This is the fixed foot of a 3.2 m carton-handling arm. Datum: floor plate's top and the vertical turning axis, x forward.

- Floor plate: eight M24 threads at radius 400, at 37.5° and 52.5° in each quadrant. Two 20 mm dowels at radius 400, at -45° and 135°, stand 20 proud.
- Turning reducer: 490 flange at height 205, 410 pilot reaching 65 below it, sixteen M16 threads at radius 229, open downwards.
- The reducer's oil must be held in from below, round a turning 120 mm tube that ends at height 123, and be drainable from the front. Cables rise through the tube.
- A 42 mm pin at radius 292 hangs down to height 205. It must pass freely up to ±170° and be stopped just beyond.
- Behind: dry room for two 110 × 90 boards and a battery, closed by a 380 × 151 socket panel at x = -594 and, on top, by a 4 mm lid at height 199 with twelve M5 screws. The cables leave it towards the tube through a 68 mm sealing transit.
- Emergency stop: 37 kNm tilting, 12 kNm twisting.
- 1,000 a year.

The shape joins a narrow reducer ring to a wide bolt circle, and carries an oil room and a cable box. One sand casting in ductile iron does all of this, and 1,000 a year pays for its pattern.

A skirt widens from radius 268 under the reducer to 360 at the floor, with 24 mm ribs over its shoulder. Tilting loads the worst floor screw with 37,000 × 0.397 / 0.64 = 23 kN. The feet are 48 high, and their screw heads sink to 21 mm above the floor.

The reducer sits on a 37 mm ledge, open below so that its screws can be reached. A 10 mm floor closes the oil room, with a lip seal's seat round the tube and a drain into a front notch.

The stop block at the rear rises to 252, so it overlaps the pin by 47 mm. To be changed, the pin is drawn down 80 mm into the front notch, whose rear wall stays as cast at x = 266. The pin's inner side is at 292 - 21 = 271, and a sand casting of this size scatters by about 2 mm: a wall at x = 270, only 1 mm behind the pin, could block it, while this one is 5 mm behind and leaves at least 3. The notch runs up through the ring's rim, so that no lip hangs over it. Only seats, pads, holes and the box's rim are machined. One dowel enters a round hole and the other a slot, which takes up the scatter of their distance.

The part in CadQuery (millimetres):

```python
"""Base."""

import math
import cadquery as cq

STOCK = 3  # on cast faces that are machined
SLIP = 0.06
EDGE_BREAK = 0.5  # on cut edges that a hand meets
SLOT_TRAVEL = 1  # what a dowel's slot is longer than wide
PITCH = {3: 0.5, 4: 0.7, 5: 0.8, 6: 1}
CLEARANCE = {16: 17.5, 24: 26}  # ISO 273
COUNTERBORE = {16: 26, 24: 40}  # DIN 974
OIL_PLUG_D = 20.96
O_RING_LEAD = 1.5
GAUGE_1_ANGLE = 127.5
GAUGE_HOLE = (6, 8)  # H7, for the zero gauge: diameter, depth
FOAM_GAP = 2
REDUCER_1_PILOT, REDUCER_1_SEAT = 410, 65
SEAL_120_OUTSIDE, SEAL_120_WIDTH = 150, 12
FOOT_DOWEL_D, FOOT_DOWEL_REACH = 20, 20  # two, under opposite feet
BASE_TOP, BASE_LEDGE, BASE_SOLE, FOOT_TOP = 205, 168, 8, 48
SUMP_R, SUMP_FLOOR, SUMP_UNDER, SUMP_SEAL_TOP = 213, 130, 120, 135  # the oil room's bottom, under reducer 1
DRAIN_X, DRAIN_Z, DRAIN_D = 182, 110, 12  # from a well in that bottom to a plug in the notch
SUMP = [(202, SUMP_FLOOR, 4), (88, SUMP_FLOOR), (85, SUMP_SEAL_TOP), (72, SUMP_SEAL_TOP), (72, 125), (64, 125), (64, SUMP_UNDER - 2), (85, SUMP_UNDER - 2), (88, SUMP_UNDER),
        (SUMP_R, SUMP_UNDER, 10), (SUMP_R, BASE_LEDGE - STOCK)]
DRUM = [(348, BASE_SOLE), (360, BASE_SOLE), (357, 130, 8), (272, 158, 8), (268, BASE_TOP + STOCK), (202, BASE_TOP + STOCK),
        *SUMP, (250, BASE_LEDGE - STOCK, 6), (256, 149, 8), (346, 120, 10)]
DRUM_RIB, DRUM_RIB_T = [(262, 150), (340, 126), (320, 184, 8), (262, 197)], 24
DRUM_RIB_ANGLES = [side * a for side in (1, -1) for a in range(30, 151, 15)] + [18, -18]
FOOT = [(185, 298), (205, 360, 12), (358, 360, 12), (377, 341, 12), (377, 205, 12), (298, 185), (252, 252)]
FOOT_GUSSET, FOOT_GUSSET_T, FOOT_GUSSET_ANGLES = [(346, BASE_SOLE), (418, BASE_SOLE), (418, 52), (356, 129), (346, 129)], 22, (29, 60)
FOOT_BOLT_R, FOOT_BOLT_ANGLES, FOOT_PAD_R, FOOT_GRIP = 400, (37.5, 52.5), 36, 21
FOOT_JACK_HOLES = [(352, 305), (312, 335)]
NOTCH_X, NOTCH_HALF, NOTCH_FLOOR, NOTCH_WALL, NOTCH_BOSS = 266, 66, 62, 12, (45, 182)  # 5 behind the stop pin, as the cast wall scatters by 2
FIXED_STOP = [(-320, -25, 8), (-264, -25, 8), (-264, 25, 8), (-320, 25, 8)]
FIXED_STOP_TOP = 252
BOX_TOP, BOX_FLOOR, BOX_REAR = 199, 20, -592
BOX = [(-255, 130), (-365, 205, 10), (-398, 222, 10), (-449, 265, 10), (BOX_REAR, 265, 10)]
BOX_ROOM = [(-382, 187, 10), (-457, 245, 10), (-572, 245, 10)]
BOX_HOLLOW = [(-372, 192, 10), (-453, 255, 10), (-576, 255, 10)]  # under the rim
BOX_UNDERSIDE = [(-285, 130, 10), (-362, 184, 10)]
TRANSIT_AT = (-402, 0, 62)
TRANSIT_D = 68
TRANSIT_LENGTH = 40
BOX_WINDOW = [(-165, 55, 15), (165, 55, 15), (165, 160, 15), (-165, 160, 15)]
LID_T = 4
LID_SCREWS = [(-584, 51), (-584, 153), (-582, 255), (-465, 257), (-369, 175), (-369, 58)]
BOX_VENT, VENT_D, VENT_PITCH = (-225, BOX_FLOOR + 6), 12, 1.5  # at the floor, in the rear wall
PANEL_T = 3
PANEL_SCREWS = [(y, z) for y in (-177, -72, 72, 177) for z in (43, 172)]
EARTH_SCREWS = [(-545, -60), (-545, 70)]
EARTH_FACE = BOX_FLOOR + 8
LUG_T = 1
BOARD_HOLES = (100, 80)
MEASURING_BOARD, BRAKE_BOARD, BATTERY = (-512, 190), (-512, -190), (-415, 125)


def polar(r, angle, centre=(0, 0)):
    return centre[0] + r * math.cos(math.radians(angle)), centre[1] + r * math.sin(math.radians(angle))


def corners_of(length, width, r=0, centre=(0, 0)):
    return [(centre[0] + i * length / 2, centre[1] + j * width / 2, r) for i, j in ((-1, -1), (1, -1), (1, 1), (-1, 1))]


def both_sides(half):
    return [*half, *[(p[0], -p[1], *p[2:]) for p in reversed(half)]]


def outline(corners, plane="XY", level=0):
    """A closed outline of (u, v, radius), with its corners rounded."""
    path = cq.Workplane(plane).workplane(offset=level)
    for k, corner in enumerate(corners):
        p, r = cq.Vector(*corner[:2]), corner[2] if len(corner) > 2 else 0
        a = (cq.Vector(*corners[k - 1][:2]) - p).normalized()
        b = (cq.Vector(*corners[(k + 1) % len(corners)][:2]) - p).normalized()
        half = a.getAngle(b) / 2
        start, end = p + a * (r / math.tan(half)), p + b * (r / math.tan(half))
        path = path.lineTo(start.x, start.y) if k else path.moveTo(start.x, start.y)
        if r:
            middle = p + (a + b).normalized() * (r / math.sin(half) - r)
            path = path.threePointArc((middle.x, middle.y), (end.x, end.y))
    return path.close()


def prism(corners, start, end, plane="XY"):
    """Extrudes an outline along the plane's normal."""
    return outline(corners, plane, start).extrude(end - start)


def level(z):
    return cq.Workplane("XY", origin=(0, 0, z))


def drill(at, d, depth, tap=0, tap_depth=0):
    """The room of drilled holes, down from the points of a workplane."""
    r = d / 2
    thread = [(r, -tap_depth), (tap / 2, -tap_depth)] if tap else []
    profile = [(0, -depth - r / math.tan(math.radians(59))), (r, -depth), *thread, (max(d, tap) / 2, 1), (0, 1)]
    tool = cq.Workplane("XZ").polyline(profile).close().revolve(360, (0, 0, 0), (0, 1, 0)).val()
    return at.eachpoint(lambda place: tool.moved(place), True)


def tap(at, size, depth):
    return drill(at, round(size - PITCH[size], 1), depth + 3 * PITCH[size], size, depth)


FOOT_BOLTS = [polar(FOOT_BOLT_R, a) for a in FOOT_BOLT_ANGLES]
FOOT_DOWELS = [polar(FOOT_BOLT_R, a) for a in (-45, 135)]
BATTERY_SCREWS = [polar(38, a, BATTERY) for a in (90, 270)]
STANDOFFS = [p for board in (MEASURING_BOARD, BRAKE_BOARD) for p in corners_of(*BOARD_HOLES, 0, board)]

base = outline(DRUM, "XZ").revolve(360, (0, 0, 0), (0, 1, 0))
for a in DRUM_RIB_ANGLES:
    base = base.union(prism(DRUM_RIB, -DRUM_RIB_T / 2, DRUM_RIB_T / 2, "XZ").rotate((0, 0, 0), (0, 0, 1), a))

# one foot, with its pads, gussets and holes
foot = prism(FOOT, BASE_SOLE, FOOT_TOP).union(level(0).pushPoints(FOOT_BOLTS).circle(FOOT_PAD_R).extrude(BASE_SOLE))
for a in FOOT_GUSSET_ANGLES:
    foot = foot.union(prism(FOOT_GUSSET, -FOOT_GUSSET_T / 2, FOOT_GUSSET_T / 2, "XZ").rotate((0, 0, 0), (0, 0, 1), a))
foot = (
    foot.copyWorkplane(level(FOOT_TOP))
    .pushPoints(FOOT_BOLTS)
    .cskHole(COUNTERBORE[24], COUNTERBORE[24] + 2 * EDGE_BREAK, 90, FOOT_TOP - FOOT_GRIP)
    .pushPoints(FOOT_BOLTS)
    .hole(CLEARANCE[24])
    .pushPoints(FOOT_JACK_HOLES)
    .hole(14)
)
base = base.union(foot.mirror("XZ", union=True).mirror("YZ", union=True))
base = base.union(level(0).pushPoints(FOOT_DOWELS).circle(FOOT_DOWEL_D + 4).extrude(BASE_SOLE))

# the notch in front, through which the stop pin is changed
base = (
    base.union(prism(both_sides([(NOTCH_X - NOTCH_WALL, NOTCH_HALF + NOTCH_WALL, 10), (340, NOTCH_HALF + NOTCH_WALL), (350, 20)]), NOTCH_FLOOR - NOTCH_WALL, 126))
    .union(prism([(NOTCH_X - NOTCH_WALL, 120), (335, 120), (NOTCH_X - NOTCH_WALL, 158)], -NOTCH_HALF - NOTCH_WALL, NOTCH_HALF + NOTCH_WALL, "XZ"))
    .cut(prism(both_sides([(NOTCH_X, NOTCH_HALF, 10), (400, NOTCH_HALF + 4)]), NOTCH_FLOOR, BASE_TOP + STOCK + 1))  # through the ring's rim
    .union(cq.Workplane("YZ", origin=(NOTCH_X - 20, *NOTCH_BOSS)).circle(11).extrude(38).edges("%CIRCLE").fillet(3))
    .union(prism(corners_of(NOTCH_X - DRAIN_X + 16, 40, 8, ((NOTCH_X + DRAIN_X) / 2 - 12, 0)), DRAIN_Z - 18, SUMP_UNDER + 6))
    .cut(level(DRAIN_Z - 8).center(DRAIN_X, 0).circle(DRAIN_D).extrude(SUMP_FLOOR - DRAIN_Z + 8))
)

# the rear box for sockets and boards
base = (
    base.union(prism(both_sides(BOX), BASE_SOLE, BOX_TOP + STOCK))
    .union(prism(FIXED_STOP, BOX_TOP, FIXED_STOP_TOP))
    .cut(prism(both_sides(BOX_ROOM), BOX_FLOOR, BASE_TOP))
    .cut(prism(both_sides(BOX_HOLLOW), BOX_FLOOR, BOX_TOP - 28))
    .cut(prism(both_sides(BOX_UNDERSIDE), 0, BOX_TOP - 16))
    .cut(prism(both_sides([(-240, 130), (-300, 130)]), 0, 135))
    .union(prism([(-46, BOX_FLOOR), (46, BOX_FLOOR), (46, TRANSIT_AT[2] + 46, 45), (-46, TRANSIT_AT[2] + 46, 45)], TRANSIT_AT[0], TRANSIT_AT[0] + TRANSIT_LENGTH, "YZ"))
    .cut(cq.Workplane("YZ", origin=TRANSIT_AT).circle(TRANSIT_D / 2).extrude(TRANSIT_LENGTH))
    .cut(prism(BOX_WINDOW, BOX_REAR - 1, BOX_REAR + 20, "YZ"))
    .union(level(BOX_FLOOR).pushPoints(EARTH_SCREWS).circle(11).extrude(EARTH_FACE - BOX_FLOOR))
)

# the machined top, the reducer's seat and the seal's seat
pilot_r, pilot_floor, seal_r = (REDUCER_1_PILOT + SLIP) / 2, BASE_TOP - REDUCER_1_SEAT - 2, SEAL_120_OUTSIDE / 2
seats = [(0, SUMP_SEAL_TOP - SEAL_120_WIDTH), (seal_r, SUMP_SEAL_TOP - SEAL_120_WIDTH), (seal_r, SUMP_SEAL_TOP - 1), (seal_r + 1, SUMP_SEAL_TOP),
         (seal_r + 1, pilot_floor), (pilot_r, pilot_floor), (pilot_r, BASE_TOP - O_RING_LEAD), (pilot_r + O_RING_LEAD, BASE_TOP),
         (262, BASE_TOP), (262, BASE_TOP + STOCK + 1), (0, BASE_TOP + STOCK + 1)]
base = base.cut(cq.Workplane("XZ").polyline(seats).close().revolve(360, (0, 0, 0), (0, 1, 0)))
base = base.cut(level(BOX_TOP - FOAM_GAP).center(-480, 0).rect(270, 560).extrude(STOCK + FOAM_GAP + 1))

# the reducer's screws, from below
base = (
    base.cut(level(BASE_LEDGE - STOCK).polarArray(229, 11.25, 360, 16).circle(COUNTERBORE[16] / 2).extrude(STOCK))
    .cut(level(BASE_LEDGE - STOCK).polarArray(229, 11.25, 360, 16).circle(CLEARANCE[16] / 2).extrude(BASE_TOP - BASE_LEDGE + STOCK))
)

# the drain
drain = cq.Workplane("YZ", origin=(NOTCH_X, 0, DRAIN_Z))
base = base.cut(drill(drain, 19, 20, OIL_PLUG_D, 15)).cut(drill(drain, DRAIN_D, NOTCH_X - DRAIN_X))

# A reamed hole locates on the first dowel. A slot that points at it clocks on the second, and takes up the scatter of their distance
first, second = FOOT_DOWELS
dowel_d, dowel_depth = FOOT_DOWEL_D + 0.05, FOOT_DOWEL_REACH + 2
under = cq.Workplane(cq.Plane(origin=(*first, 0), xDir=(1, 0, 0), normal=(0, 0, -1)))
base = (
    base.cut(drill(under, dowel_d, dowel_depth))
    .cut(cq.Workplane("XY", origin=(*second, 0)).slot2D(dowel_d + SLOT_TRAVEL, dowel_d, -45).extrude(dowel_depth))
)

# the zero gauge's hole
gauge = drill(cq.Workplane("YZ", origin=(269.5, 0, 190)), *GAUGE_HOLE)
base = base.cut(gauge.rotate((0, 0, 0), (0, 0, 1), GAUGE_1_ANGLE))

# the box's vent and tapped holes
vent = cq.Workplane(cq.Plane(origin=(BOX_REAR, *BOX_VENT), xDir=(0, -1, 0), normal=(-1, 0, 0)))
rear = cq.Workplane(cq.Plane(origin=(BOX_REAR, 0, 0), xDir=(0, -1, 0), normal=(-1, 0, 0)))
base = (
    base.cut(drill(vent, VENT_D - VENT_PITCH, 18, VENT_D, 13))
    .cut(tap(level(BOX_TOP - FOAM_GAP).pushPoints(both_sides(LID_SCREWS)), 5, 16 - LID_T - FOAM_GAP + 2 * PITCH[5]))
    .cut(tap(rear.pushPoints(PANEL_SCREWS), 5, 12 - PANEL_T - FOAM_GAP + 2 * PITCH[5]))
    .cut(tap(level(BOX_FLOOR).pushPoints(BATTERY_SCREWS), 4, 8 - 3 + 2 * PITCH[4]))
    .cut(tap(level(EARTH_FACE).pushPoints(EARTH_SCREWS), 6, 10 - LUG_T + 2 * PITCH[6]))
    .cut(tap(level(BOX_FLOOR).pushPoints(STANDOFFS), 3, 7))
)

result = base
```
